In the gear train of a small servo, this wheel takes torque from a 10-tooth pinion (module 0.3, 20°, profile shift +0.5) 5.7 mm away and passes it to a 9-tooth pinion on its own axis. That second pinion, of the same module and shift, has its lower end turned down to stub teeth 3.0 mm across, on which the wheel must sit without turning. Taking as zero the top of a wheel beneath it on the neighbouring axis, the next wheel on that axis starts at 1.7 mm, and the case leaves 10 mm across. At stall the wheel carries 0.088 N m, in normal use it turns at up to 610 rpm in grease with constant reversals, and 30,000 are needed a year.

The centre distance asks for 38 teeth in the pair, so the wheel has 28. Its shift of −0.5 balances the pinion's +0.5 and keeps the centres at 5.7 mm. The tip circle is then 8.7 mm, well inside the case.

Stall puts 0.088 N m / 4.2 mm = 21 N on a tooth. I use 1.3 mm of the 1.7 mm for the face, which leaves 0.2 mm to the neighbouring axis's wheels above and below. With constant reversals, hobbed 42CrMo4 hardened to 42 HRC is the safe choice.

The hole is broached to the shape of the pinion's stub teeth and is 0.01 mm tight on their tips. Torque then goes through tooth flanks, and the press only has to keep the wheel in place. The disc stays solid: there are 2.2 mm between hole and tooth roots, and lightening holes would save almost nothing. The teeth are thinned by 0.02 mm for backlash.

The model, in CadQuery:

```python
"""Third wheel. z = 0 is its lower face, 0.2 mm above the brief's zero."""

import math
import cadquery as cq


class Gear:
    def __init__(self, count, shift, tip, thinning):
        self.count, self.shift, self.tip, self.thinning = count, shift, tip, thinning


MODULE, PRESSURE_ANGLE, SHIFT, ROOT_ROUND = 0.3, 20, 0.5, 0.06
THINNING, SLOW_PINION_THINNING = 0.02, 0.01  # off each gear's teeth; the slow meshes decide the play at the arm
# the pinions' tips are turned down to leave a land
THIRD_WHEEL = Gear(28, -SHIFT, 8.7, THINNING)
THIRD_PINION = Gear(9, SHIFT, 3.55, SLOW_PINION_THINNING)
THIRD_FACE = 1.3
THIRD_SEAT = 3.0
SEAT_PRESS = 0.01


def polar(radius, angle):
    return radius * math.cos(angle), radius * math.sin(angle)


def root_d(gear):
    return MODULE * (gear.count - 2.5 + 2 * gear.shift)


def flank(gear):
    """Radius and half angle of one involute flank, from the rounded root up to the tip."""
    alpha = math.radians(PRESSURE_ANGLE)
    base = MODULE * gear.count / 2 * math.cos(alpha)
    at_base = (math.pi / 2 + 2 * gear.shift * math.tan(alpha) - gear.thinning / MODULE) / gear.count + math.tan(alpha) - alpha
    radii = [base + (gear.tip / 2 - base) * (k / 4) ** 1.5 for k in range(5)]
    return [(root_d(gear) / 2 + ROOT_ROUND, at_base)] + [(r, at_base - math.tan(math.acos(base / r)) + math.acos(base / r)) for r in radii]


def keyed(pinion, seat):
    """The hole in a wheel: its pinion's stub teeth, tight on their tips."""
    return Gear(pinion.count, pinion.shift, seat - SEAT_PRESS, pinion.thinning)


def teeth(gear):
    """Section of a spur gear, with a tooth on +x."""
    side, step = flank(gear), 2 * math.pi / gear.count
    section = cq.Workplane("XY").moveTo(*polar(side[0][0], -side[0][1]))
    for k in range(gear.count):
        rise, fall = ([polar(r, k * step + way * half) for r, half in side] for way in (-1, 1))
        section = (
            section.lineTo(*rise[1])
            .spline(rise[2:], includeCurrent=True)
            .threePointArc(polar(side[-1][0], k * step), fall[-1])
            .spline(fall[-2:0:-1], includeCurrent=True)
            .lineTo(*fall[0])
            .threePointArc(polar(root_d(gear) / 2, (k + 0.5) * step), polar(side[0][0], (k + 1) * step - side[0][1]))
        )
    return section.close()


gear = THIRD_WHEEL
face = THIRD_FACE
hole = keyed(THIRD_PINION, THIRD_SEAT)

result = teeth(gear).extrude(face).cut(teeth(hole).extrude(face))
```
